One side of a robot's wrist turns on this piece, and a small drive shaft spins inside it on the same axis. Distances run outward from the fork's middle plane. The wrist's face is at 37 mm, with a 26 mm bore and four M3 threads on a 33 mm circle. A 40 x 52 x 7 ball bearing in the fork occupies 41 to 48 mm and goes onto the piece from the wrist's side. The inner shaft runs in two 6 x 19 x 6 bearings, at 41.5 to 47.5 mm and 49 to 55 mm, and its pulley flange turns from 55.5 mm outward. The bevel gear that it drives in the wrist reaches out to 36.9 mm; from 34 mm outward, that gear keeps within 9.8 mm of this piece's axis. If the roll drive's 95 N m peak were all carried across the fork's 78 mm between bearings, the load here would be 1.2 kN. The supply is 1,000 a year.

The bearings set most diameters, so the task is to keep them on one axis and leave room for screws. I turn the piece from C45 bar and blacken it.

A 3 mm long pilot of 25.96 mm centres it in the wrist. The pilot's 22 mm bore clears the bevel gear by 1.2 mm. The journal is 40 mm, and a 44 mm collar begins at 48 mm to stop the large bearing. Inside, a lip 1.5 mm wide with a 16 mm bore separates the two small bearings and gives each outer ring a shoulder.

Four M3 screws pass through the wall between the bores and the journal. Their heads sink 4 mm into the collar, so they stay clear of the pulley flange. Strength is ample: 1.2 kN at 7.5 mm from the wrist's face gives 9 N m, or about 1.5 MPa in a 40 mm journal with a 19 mm bore, before the screw holes are counted.

CAD program (FreeCAD, mm):

```python
"""Trunnion. Carries the wrist in the left prong, and the bevel shaft inside it"""

import FreeCAD as App
import Part
from FreeCAD import Vector
from math import cos, radians, sin

LEAD_IN = 0.5
FIT = 0.04
K7 = 0.006
CLEAR = {3: 3.4, 4: 4.5, 5: 5.5, 6: 6.6, 8: 9}
PRONG_SEAT = 48
TRUNNION_BEARING_BORE = 40
BEVEL_BEARING_OUTSIDE, BEVEL_BEARING_WIDTH = 19, 6
FAR_CHEEK = 37
BEVEL_ROOM = 26
TRUNNION_CIRCLE = 33
BEVEL_SEATS = (41.5, 49)
TRUNNION_END = 55
TRUNNION_SEAT = 51
TRUNNION_BORE = 16


def polar(r, angle):
    return r * cos(radians(angle)), r * sin(radians(angle))


def circle_of(d, count, start=0):
    return [polar(d / 2, start + 360 * k / count) for k in range(count)]


def section_of(profile):
    """The face inside points (r, z) or (r, z, corner); a negative corner is a chamfer."""
    corners = [Vector(point[0], 0, point[1]) for point in profile]
    outline = []
    for k, point in enumerate(profile):
        corner = corners[k]
        if len(point) == 3:
            for other in (corners[k - 1], corners[(k + 1) % len(corners)]):
                outline.append(corner + (other - corner).normalize() * abs(point[2]))
        else:
            outline.append(corner)
    return Part.Face(Part.makePolygon(outline + outline[:1]))


def turned(*profile):
    return section_of(profile).revolve(Vector(0, 0, 0), Vector(0, 0, 1), 360)


def holes(z, points, d, depth):
    """Flat-bottomed holes that go down from a face."""
    return [Part.makeCylinder(d / 2, depth, Vector(x, y, z - depth)) for x, y in points]


def trunnion_profile():
    pilot, journal, bore, tip = (BEVEL_ROOM - FIT) / 2, TRUNNION_BEARING_BORE / 2, (BEVEL_BEARING_OUTSIDE - K7) / 2, FAR_CHEEK - 3
    web = (BEVEL_SEATS[0] + BEVEL_BEARING_WIDTH, BEVEL_SEATS[1])
    return [(11, tip), (pilot, tip, -LEAD_IN), (pilot, FAR_CHEEK), (journal, FAR_CHEEK, -LEAD_IN), (journal, PRONG_SEAT), (journal + 2, PRONG_SEAT), (journal + 2, TRUNNION_END, -LEAD_IN),
            (bore, TRUNNION_END, -0.3), (bore, web[1]), (TRUNNION_BORE / 2, web[1]), (TRUNNION_BORE / 2, web[0]), (bore, web[0]), (bore, FAR_CHEEK, -LEAD_IN), (11, FAR_CHEEK)]


trunnion = turned(*trunnion_profile())
trunnion = trunnion.cut(holes(TRUNNION_END, circle_of(TRUNNION_CIRCLE, 4, 45), 6, TRUNNION_END - TRUNNION_SEAT))
trunnion = trunnion.cut(holes(TRUNNION_SEAT, circle_of(TRUNNION_CIRCLE, 4, 45), CLEAR[3], TRUNNION_SEAT - FAR_CHEEK))

result = trunnion
Part.show(result)
```
